The rotor of a vacuum pump is driven at 48,000 rpm by a two-pole magnet on its shaft. This is the stator core around that magnet. Angles count from a 0° mark on the column that holds the core.

- Take a three-phase, two-pole winding, laid in from the bore with two 0.56 mm wires side by side. Where the wires lie, the core gets 0.2 mm of insulating coating.
- The magnet's sleeve is 24 mm across and can move 0.12 mm sideways when the rotor lands. It must never touch.
- Outside, the core slides into a 58 mm bore. Rings of 54 mm bore bear on both end faces, 12 mm apart.
- A speed sensor at 45° and a thermistor at 135° are glued flat on the upper face, each 3 mm wide, from 13 to 25 mm off the axis.
- The column has 8 mm wide slots at 45°, 135°, 225° and 315°, usable for alignment. Epoxy is poured in last.
- Vacuum, 75 °C.
- 600 a year.

Two poles at 48,000 rpm turn the field 800 times a second. The core is therefore a bonded stack of stamped NO20 sheets, which keep eddy currents low, ground to 57.97 mm outside and 25 mm inside. The bore leaves 0.5 mm around the sleeve, or 0.38 mm when the rotor lands.

Twelve slots give each phase two per pole. The teeth start at 15°, so one lies under the speed sensor and one under the thermistor; at 4 mm they are wider than these 3 mm parts.

Teeth and back are matched. A tooth gathers the flux of 6.5 mm of bore into 4 mm, 1.6 times the gap's field. The back takes half a pole's flux, worth half the bore's 25 mm width, through 8 mm, which is also 1.6 times.

The slot mouths are 1.8 mm wide. Coating leaves 1.4 mm, and the two wires need 1.12 mm plus their enamel. Shoes 1.2 mm thick close the rest of each slot towards the bore.

A 2 mm wide notch at 225° takes an aligning blade and then epoxy. It lies behind a tooth, where the steel is deepest.

The part in CadQuery (millimetres):

```python
"""Motor core."""

from math import cos, radians, sin
import cadquery as cq

CORE_D = 57.97
CORE_BORE = 25
KEY_NOTCH = 2
KEY_ANGLE = 225
MOTOR_H = 12
TEETH = 12
TOOTH_W = 4
TOOTH_ROOT_D = 42
SHOE_T = 1.2
SLOT_MOUTH = 1.8


def polar(r, angle):
    return (r * cos(radians(angle)), r * sin(radians(angle)))


def base():
    return cq.Workplane("XY", origin=(0, 0, -MOTOR_H / 2))


def lamination(root_d):
    """The back of a core. A blade through one of the column's slots lines the notches up, and the potting keys them."""
    notch = base().pushPoints([polar(CORE_D / 2, KEY_ANGLE)]).circle(KEY_NOTCH / 2).extrude(MOTOR_H)
    return base().circle(CORE_D / 2).circle(root_d / 2).extrude(MOTOR_H).cut(notch)


shoes = base().circle(CORE_BORE / 2 + SHOE_T).extrude(MOTOR_H)
teeth = (
    base()
    .polarArray((CORE_BORE + TOOTH_ROOT_D) / 4, 180 / TEETH, 360, TEETH)
    .rect((TOOTH_ROOT_D - CORE_BORE) / 2 + 1, TOOTH_W)
    .extrude(MOTOR_H)
)
bore = base().circle(CORE_BORE / 2).extrude(MOTOR_H)
mouths = (
    base()
    .polarArray(CORE_BORE / 2, 0, 360, TEETH)
    .rect(4 * SHOE_T, SLOT_MOUTH)
    .extrude(MOTOR_H)
)

result = lamination(TOOTH_ROOT_D).union(teeth).union(shoes).cut(bore).cut(mouths)
```
